Needed: 100,000 a year of the frame that carries the motor, gears and driven axle of a toy car. Positions are (across, left positive; behind the front axle; above the floor), in mm.

- Motor 6 × 12, lying across at (−18 to −6, 71.5, 19.3), shaft to the right, two leads at its back.
- Axle at (–, 82.5, 18.5), fitted with its gear and worm already on. It is 2.5 diameter from −20.8 to 3, and 2.0 beyond. The gear's hub faces −20.8; the left wheel's hub faces 27.
- Gear pin, 1.5 diameter, knurled at its tip, at (−17 outward, 76.5, 26.5); its gear begins at −20.8.
- Lengthwise 1.5 shaft at (0, –, 23.7), with gears facing 67.2 and 80.
- Body spindle at (0, –, 34.7): shoulder at 64.8, 2.2 tip to 68.3. It carries a turbine 31.8 across, whose blades end at 61.6 and whose gear ends at 64.6.
- Side frames: 4.1 eyes at (±18.1 to 20.3, 62, 29.2); 2.6 pegs at (±8 to 10.4, 64.9, 20.6); a square seat inboard of each eye, its front edge at 59.55 and its floor 26.35 high.
- Hood jaws at (±13.6 to 15.7, 63.6 to 68.7), their mouths open to the front and 66.3 at the bottom, gripping from 30.35 to 32.2 high.
- Axle load 12 N upward.

Every gear centre depends on this piece, so motor, axle and both shafts sit in one ABS moulding and nothing needs adjusting.

The motor slides into a cross tube of 8.6 mm outside diameter. Its seat is 5.91 mm, and a slit lets the tube spring and lets the leads in. A shoulder stops the can at −6.

The axle arrives with its gear and worm on, so it cannot be threaded through closed holes. The eyes open downward, with throats 0.15 mm under the axle's size. The floor's load pushes the axle up, away from the openings. The eyes end at −20.6 and 26.7, which leaves 0.5 mm of end float.

The lengthwise shaft runs in a boss 12.4 mm long, with 0.4 mm of float between its gears. Above it, a post takes the spindle's tip in a six-sided socket. Pegs, lugs and ledges at the sides locate the neighbours.

The part in build123d (millimetres):

```python
"""Rear frame. The motor tube between two side plates, into whose open eyes the geared axle snaps."""

from math import acos, atan2, cos, degrees, hypot, radians, sin, tan
from build123d import *

REAR_R = 18.5
WHEEL_X = 27                        # inboard rims of all four wheels
WHEELBASE = 82.5
AXLE = (WHEELBASE, REAR_R)
MOTOR = (71.5, 19.3)
AXIS_Z = 34.7                       # the body's spindle and its turbine
REAR_EYE = (62, 29.2)               # rear frame's pegs
TIE = (64.9, 20.6)                  # its lugs, which keep it from folding
WALL, DRAFT = 1.1, 1
RUN = 0.2
SPRUNG_GRIP, STEEL_GRIP = 0.09, 0.02    # a pressed hole is so much under what it grips: where ring or peg gives, and on a knurl
CRUSH = 0.026                       # a peg is this share of its size over the flats of its six-sided socket
SLIP = 0.1                          # play of a piece that is only located
LEAD_IN, PEG_D = 0.3, 2.2
EYE_R, EYE_X, EYE_PEG_D = 3, (18.1, 20.3), 4
EYE_TOP = REAR_EYE[1] + EYE_R
TIE_D, TIE_LUG_T, TIE_X = 2.6, 2.4, (10.4, 12.9)
JAW_X, JAW_Y, JAW_Z = (13.6, 15.7), (63.6, 66.3, 68.7), (30.5, EYE_TOP)     # the cowl's jaws and the ledges that they hold
ROTOR_Y = (55, 61.6, 64.6)
SPINDLE_SHOULDER = ROTOR_Y[2] + RUN
SPINDLE_TIP = 68.3
POST_R, POST_X = 2.3, 1.2           # the rear frame's post takes its tip
MODULE, MOTOR_TEETH, WHEEL_TEETH, STEP_TEETH, AXLE_TEETH = 0.4, 8, 36, 10, 40
TURBINE_MODULE = 0.5
COUNTER_TEETH = 22
ROTOR_TEETH = 22
MOTOR_D = 6
MOTOR_L = 12
MOTOR_FACE_X = -18
SHAFT_D = 1.5
GEAR_PIN_L = 9.3
AXLE_D = 2
AXLE_EYE_R, AXLE_FLOAT = 3.3, 0.5
CLIP_ANGLE, CLIP_GRIP, CLIP_W = -70, 0.15, 2.2       # the eyes open this way; their throats are so much under the axle, over this width
TUBE_R, TUBE_X, PLATE_X = 4.3, 20.6, (16.1, 18)
ORANGE_X = -20.8
ORANGE_T = 1.4
STEP_L = 4
PINION_L = 5
PARTITION_X = 1.3
PINION_Y = (ROTOR_Y[1] + 0.6, WHEELBASE - PINION_L / 2)         # front faces of the gear at the turbine and the pinion on the worm
COUNTER = (0, AXIS_Z - TURBINE_MODULE * (COUNTER_TEETH + ROTOR_TEETH) / 2)      # their shaft, as (x, z)
BARREL_D = 2.5


def polar(centre, radius, angle):
    return centre[0] + radius * cos(radians(angle)), centre[1] + radius * sin(radians(angle))


def bearing_to(a, b):
    return degrees(atan2(b[1] - a[1], b[0] - a[0]))


def rectangle(u, v):
    return [(u[0], v[0]), (u[1], v[0]), (u[1], v[1]), (u[0], v[1])]


def both_sides(half):
    """A half outline with its mirror image."""
    return [*half, *[(-u, v) for u, v in reversed(half)]]


def inset(outline, by):
    """The outline with each edge moved inward, by one distance or by one for each edge."""
    n = len(outline)
    by = by if isinstance(by, list) else [by] * n
    edges = list(zip(outline, outline[1:] + outline[:1]))
    hand = 1 if sum(a[0] * b[1] - a[1] * b[0] for a, b in edges) > 0 else -1
    lines = []
    for (a, b), d in zip(edges, by):
        length = hypot(b[0] - a[0], b[1] - a[1])
        nu, nv = hand * (a[1] - b[1]) / length, hand * (b[0] - a[0]) / length
        lines.append((nu, nv, nu * a[0] + nv * a[1] + d))
    return [((c * e - b * f) / (a * e - b * d), (a * f - c * d) / (a * e - b * d)) for (a, b, c), (d, e, f) in zip(lines[-1:] + lines, lines)]


def at_x(x, outline, lean=0):
    """A side view (y, z) set in space; lean splays it."""
    return [Vector(x + lean * y, y, z) for y, z in outline]


def at_y(y, outline):
    """A front view (x, z) set in space."""
    return [Vector(x, y, z) for x, z in outline]


def at_z(z, outline):
    """A plan (x, y) set in space."""
    return [Vector(x, y, z) for x, y in outline]


def face(points):
    return Face(Wire.make_polygon(points))


def facets(*sections):
    """A straight loft through polygons, with flat facets."""
    faces = [face(sections[0]), face(sections[-1])]
    for low, high in zip(sections, sections[1:]):
        for a, b, c, d in zip(low, low[1:] + low[:1], high[1:] + high[:1], high):
            flat = abs((b - a).cross(d - a).normalized().dot(c - a)) < 1e-7
            faces += [face([a, b, c, d])] if flat else [face([a, b, c]), face([a, c, d])]
    return Solid(Shell(faces)).fix()


def drafted(place, outline, start, end, angle=DRAFT):
    """An outline drawn from start to end (at_x, at_y or at_z), narrowing by the draft angle."""
    return facets(place(start, outline), place(end, inset(outline, abs(end - start) * tan(radians(angle)))))


def turned(profile, origin=(0, 0, 0), along=(0, 0, 1)):
    """A profile of (radius, height) revolved about an axis."""
    plane = Plane(origin, z_dir=along)
    return Solid.revolve(face([plane.from_local_coords((r, 0, h)) for r, h in profile]), 360, Axis(origin, along))


def round_x(centre, *steps):
    """A round body across the car, through (radius, x) steps."""
    return turned([(0, steps[0][1]), *steps, (0, steps[-1][1])], (0, *centre), (1, 0, 0))


def round_y(centre, *steps):
    """A round body along the car about (x, z), through (radius, y) steps."""
    return turned([(0, steps[0][1]), *steps, (0, steps[-1][1])], (centre[0], 0, centre[1]), (0, 1, 0))


def peg(d, root, tip):
    """Steps of a peg with a lead-in at its tip."""
    lead = LEAD_IN if tip > root else -LEAD_IN
    return (d / 2, root), (d / 2, tip - lead), (d / 2 - LEAD_IN * 0.6, tip)


def bore_steps(d, start, end, lead_in=0.15):
    """Steps of a bore with a lead-in at its start."""
    lead = lead_in if end > start else -lead_in
    return (d / 2 + 0.12, start), (d / 2, start + lead), (d / 2, end)


def socket(place, centre, d, mouth, end):
    """A six-sided hole with a lead-in (at_x or at_y): its flats crush a little and grip the round peg."""
    corner, lead = (d - min(d * CRUSH, SPRUNG_GRIP)) / 2 / cos(radians(30)), LEAD_IN if end > mouth else -LEAD_IN
    return facets(*(place(at, [polar(centre, corner + grow, 15 + 60 * k) for k in range(6)]) for at, grow in ((mouth, 0.1), (mouth + lead, 0), (end, 0))))


def pair(shape):
    return [shape, shape.mirror(Plane.YZ)]


EYE_SEAT = (REAR_EYE[0] - 2.4, REAR_EYE[1] - 2.8)       # the square corner that keys the rear frame


def orange_centre():
    """Where the orange gear meshes with both the motor's pinion and the axle gear."""
    a, b = MODULE * (MOTOR_TEETH + WHEEL_TEETH) / 2, MODULE * (STEP_TEETH + AXLE_TEETH) / 2
    c = hypot(AXLE[0] - MOTOR[0], AXLE[1] - MOTOR[1])
    return polar(MOTOR, a, bearing_to(MOTOR, AXLE) + degrees(acos((a * a + c * c - b * b) / (2 * a * c))))


ORANGE = orange_centre()
GEAR_PIN_X = ORANGE_X - ORANGE_T - STEP_L - RUN / 2     # under its head


def between_plates():
    """The room between the side plates, narrowest at the motor tube."""
    plan = both_sides([(PLATE_X[0] + 0.3, MOTOR[0] - 40), (PLATE_X[0] - 0.2, MOTOR[0]), (PLATE_X[0] + 0.3, MOTOR[0] + 40)])
    return facets(at_z(-10, plan), at_z(60, plan))


def axle_eye(d, start, end):
    """The room in an open eye, from its inner face at start: a journal for an axle of d, and a mouth whose throat the axle snaps through."""
    way = 1 if end > start else -1

    def mouth(x, throat, spread):
        half = [(0, d / 2 - 0.1), (0.75, throat / 2), (1.1, throat / 2), (AXLE_EYE_R + 1, d / 2 + 0.5)]
        outline = [(u, v + spread) for u, v in half] + [(u, -v - spread) for u, v in reversed(half)]
        return at_x(x, [polar(AXLE, hypot(*p), CLIP_ANGLE + bearing_to((0, 0), p)) for p in outline])

    with BuildPart() as room:
        add(round_x(AXLE, ((d + RUN) / 2 - 0.04, start), ((d + RUN) / 2 - 0.04 + abs(end - start) / 100, end)))
        add(facets(mouth(start, d - CLIP_GRIP, 0), mouth(start + way * CLIP_W, d - CLIP_GRIP, 0.02), mouth(start + way * (CLIP_W + 0.5), d, 0.03), mouth(end, d, 0.12)))
    return room.part


plate = [EYE_SEAT, (EYE_SEAT[0], EYE_TOP), (66.2, EYE_TOP), (70, 28.2), (76.4, 27.6), (79.6, 25), (85.85, 20), (85.85, 18), (84.3, 15.4), (70, 15.6), (67.3, 20.5), (63.3, EYE_SEAT[1])]
upright = [(64, 25.8), (65.3, 27.6), (65.3, 31.8), (66.3, 31.7), (68.2, 29), (67.6, 26.4), (70.4, 22.8), (68.4, 19), (67.5, 20.7)]
pocket = [(72.3, 26.8), (74.4, 26.7), (76.2, 24.8), (73.9, 24.8)]
eye, eye_end = [polar(AXLE, AXLE_EYE_R, 60 * k) for k in range(6)], WHEEL_X + RUN - AXLE_FLOAT
foot, head = (Vector(PLATE_X[1] + 0.2, y, z) for y, z in ((72.8, 23.2), (69.4, 26.4)))
with BuildPart() as part:
    with BuildPart(mode=Mode.PRIVATE) as cheek:
        add(facets(at_x(PLATE_X[0] - 0.3, plate), at_x(PLATE_X[1], plate)))
        add(drafted(at_x, pocket, PLATE_X[1], PLATE_X[1] - 0.7, 5), mode=Mode.SUBTRACT)
        add(drafted(at_x, upright, PLATE_X[1], TUBE_X - 0.8, 8))
        add(Solid.make_cylinder(1.4, (head - foot).length, Plane(foot, z_dir=head - foot)))     # a dummy damper
        add(Solid.make_cylinder(0.7, (head - foot).length + 2.6, Plane(foot, z_dir=head - foot)))
        add(round_x(REAR_EYE, *peg(EYE_PEG_D, PLATE_X[1], EYE_X[1] + 0.8)))
        add(round_x(REAR_EYE, (1.05, PLATE_X[1] - 0.5), (1.1, EYE_X[1] + 0.8)), mode=Mode.SUBTRACT)
    add(pair(cheek.part))
    add(round_x(ORANGE, (2.1, 0.3 - PLATE_X[0]), (2, ORANGE_X + RUN)))
    add(between_plates(), mode=Mode.SUBTRACT)
    add(pair(facets(*(at_y(y, [(8.6 - by, 19.6), (PLATE_X[0] + 0.3, 19.6), (PLATE_X[0] + 0.3, 27 + by)]) for y, by in ((67.4, 0), (MOTOR[0], 0.3))))))      # gussets
    # ledges for the cowl's jaws
    add(pair(drafted(at_y, rectangle((JAW_X[0] - 0.2, PLATE_X[0] + 0.2), JAW_Z), JAW_Y[1] - RUN, JAW_Y[0] - 1, 0.6)))
    # lugs for the side frames' pegs
    lug, rows = TIE_X[0] - SLIP, ((TIE[0] - 2.5, 0.02, 1.1), (TIE[0] - 1.2, 0, 2.4), (MOTOR[0], -0.09, 2.6))
    add(pair(facets(*(at_y(y, rectangle((lug - TIE_LUG_T + by, lug - by), (TIE[1] - half, TIE[1] + half))) for y, by, half in rows))))
    add(pair(round_x(TIE, *bore_steps(TIE_D + RUN, lug + 0.05, lug - TIE_LUG_T - 0.1))), mode=Mode.SUBTRACT)
    add(round_x(MOTOR, (TUBE_R - 0.1, -TUBE_X), (TUBE_R, -PLATE_X[1]), (TUBE_R, PLATE_X[1]), (TUBE_R - 0.1, TUBE_X)))
    add(drafted(at_x, eye, PLATE_X[1], eye_end, 2))
    add(drafted(at_x, eye, -PLATE_X[1], ORANGE_X + RUN, 2))
    add(round_y(COUNTER, (1.95, PINION_Y[0] + PINION_L + RUN), (2.05, MOTOR[0]), (1.95, PINION_Y[1] - RUN)))
    # the post that sits on the tip of the tub's spindle, against its shoulder
    add(facets(*(at_y(y, rectangle((-x, x), (COUNTER[1] + 1, AXIS_Z))) for y, x in ((PINION_Y[0] + PINION_L + RUN, POST_X - 0.3), (MOTOR[0], POST_X)))))
    add(round_y((0, AXIS_Z), (POST_R - 0.1, SPINDLE_SHOULDER), (POST_R, MOTOR[0])))
    add(socket(at_y, (0, AXIS_Z), PEG_D, SPINDLE_SHOULDER, SPINDLE_TIP + RUN), mode=Mode.SUBTRACT)
    add(round_y((0, AXIS_Z), (1.15, SPINDLE_TIP + RUN + WALL), (1.2, MOTOR[0])), mode=Mode.SUBTRACT)
    # bores: the empty left half of the tube, the motor's seat with room for its leads behind it
    add(round_x(MOTOR, (3.05, PARTITION_X), (3.2, TUBE_X)), mode=Mode.SUBTRACT)
    seat, stop = (MOTOR_D - SPRUNG_GRIP) / 2, MOTOR_FACE_X + MOTOR_L
    add(round_x(MOTOR, (seat + 0.2, -TUBE_X), (seat + 0.08, stop - 5.3), (seat, stop - 5), (seat, stop), (2.5, stop), (2.4, -PARTITION_X)), mode=Mode.SUBTRACT)
    slit = [(-TUBE_X - 1, MOTOR[1] - 2.8), (-PARTITION_X - 0.2, MOTOR[1] - 2.6), (-PARTITION_X - 0.2, MOTOR[1] - 1.55), (-TUBE_X - 1, MOTOR[1] - 1.35)]
    add(facets(at_y(65, slit), at_y(MOTOR[0], slit)), mode=Mode.SUBTRACT)       # the leads are laid in through it
    journal = (SHAFT_D + RUN) / 2
    add(round_y(COUNTER, (journal + 0.06, PINION_Y[0]), (journal - 0.04, MOTOR[0]), (journal + 0.04, PINION_Y[1])), mode=Mode.SUBTRACT)
    add(axle_eye(AXLE_D, PLATE_X[0] - 0.1, eye_end + 0.1), mode=Mode.SUBTRACT)
    add(axle_eye(BARREL_D, 0.1 - PLATE_X[0], ORANGE_X), mode=Mode.SUBTRACT)
    add(round_x(ORANGE, *bore_steps(SHAFT_D - STEEL_GRIP, ORANGE_X + RUN, GEAR_PIN_X + GEAR_PIN_L)), mode=Mode.SUBTRACT)      # its floor sets the gear's end play

result = part.part
```
